Two planet gears in a robot's differential need an axle. They turn on it mostly when the robot corners, but under full load and in grease.

Measure from the middle of the pin. The gears have 10.04 mm bores, which run from 17.5 to 28.4 mm out on each side. The rotating housing holds the pin in 10.00 mm reamed holes, from 29.5 to 37 mm out. A 4 mm spring pin, pressed into the housing, crosses this part at right angles 33 mm out on one side and locks it. Nothing may stand more than 45 mm from the middle.

The housing drives the gears through this part with 126 N m at peak. When the 6 N m brake on the motor's shaft stops the robot through the 29.9:1 reduction, the load is up to 180 N m. Either way, half is at each end. The part must slide in by hand, and we need 300 a year.

The gears rub on this pin under load, so its surface must be hard while its core stays tough. That suits 16MnCr5, turned, cross drilled, case hardened and then ground.

Ground to 9.98 mm, it slides into the housing by hand with 0.02 mm of play and leaves the gears 0.06 mm for grease. The brake loads it most: each end then takes 90 N m from the housing at a radius of about 33 mm, so 2.7 kN. Under the gear's middle, 10 mm further in, that bends the pin with 27 N m, or about 280 MPa.

The cross hole lies 33 mm out, inside the housing's wall, where part of the load has already left the pin. It is 4.1 mm, just over the 4 mm of the housing's hole. A 4 mm spring pin is at least 4.4 mm wide before it is driven in, so it presses on this hole too, though less than on the housing's. At 76 mm long, the pin fills both walls and stands 1 mm proud at each end. Chamfers of 0.8 mm help it find the bores.

CAD program (build123d, mm):

```python
"""Cross pin. Along z about its middle; the spring pin that locks it passes along x."""

from math import acos, sin, tan
from build123d import *

TIGHT = 0.01
VIA = "via"  # marks the middle point of an arc in an outline
CROSS_PIN = 10
CROSS_PIN_L, LOCK_PIN, LOCK_PIN_R = 76, (4, 30), 33
CUT = Mode.SUBTRACT
X = Vector(1, 0, 0)


def face_of(points):
    """A face from corners (x, y). A third value rounds the corner or, if negative, chamfers it; VIA makes it the middle of an arc."""
    spots, marks = [Vector(*p[:2]) for p in points], []
    for k, point in enumerate(points):
        here, how = spots[k], point[2] if len(point) > 2 else 0
        if not how or how == VIA:
            marks.append((here, how))
            continue
        back, on = (spots[k - 1] - here).normalized(), (spots[(k + 1) % len(spots)] - here).normalized()
        half = acos(back.dot(on)) / 2
        reach = how / tan(half) if how > 0 else -how
        crest = [(here + (back + on).normalized() * (how / sin(half) - how), VIA)] if how > 0 else []
        marks += [(here + back * reach, 0), *crest, (here + on * reach, 0)]
    edges = []
    for k, (here, how) in enumerate(marks):
        after, next_how = marks[(k + 1) % len(marks)]
        if how == VIA:
            edges.append(Edge.make_three_point_arc(marks[k - 1][0], here, after))
        elif next_how != VIA and (after - here).length > 1e-6:
            edges.append(Edge.make_line(here, after))
    return Face(Wire(edges))


def outline(points, mode=Mode.ADD):
    add(face_of(points), mode=mode)


def turn(profile, mode=Mode.ADD):
    """Revolves a half section of (radius, z) about z."""
    with BuildSketch(Plane.XZ) as sketch:
        outline(profile)
    revolve(sketch.sketch, Axis.Z, mode=mode)


def round_bar(d, start, way, length, mode=Mode.ADD):
    add(Solid.make_cylinder(d / 2, length, Plane(start, z_dir=way)), mode=mode)


r, half = CROSS_PIN / 2 - TIGHT, CROSS_PIN_L / 2
with BuildPart() as pin:
    turn([(0, -half), (r, -half, -0.8), (r, half, -0.8), (0, half)])
    round_bar(LOCK_PIN[0] + 0.1, (-CROSS_PIN, 0, LOCK_PIN_R), X, 2 * CROSS_PIN, CUT)

result = pin.part
```
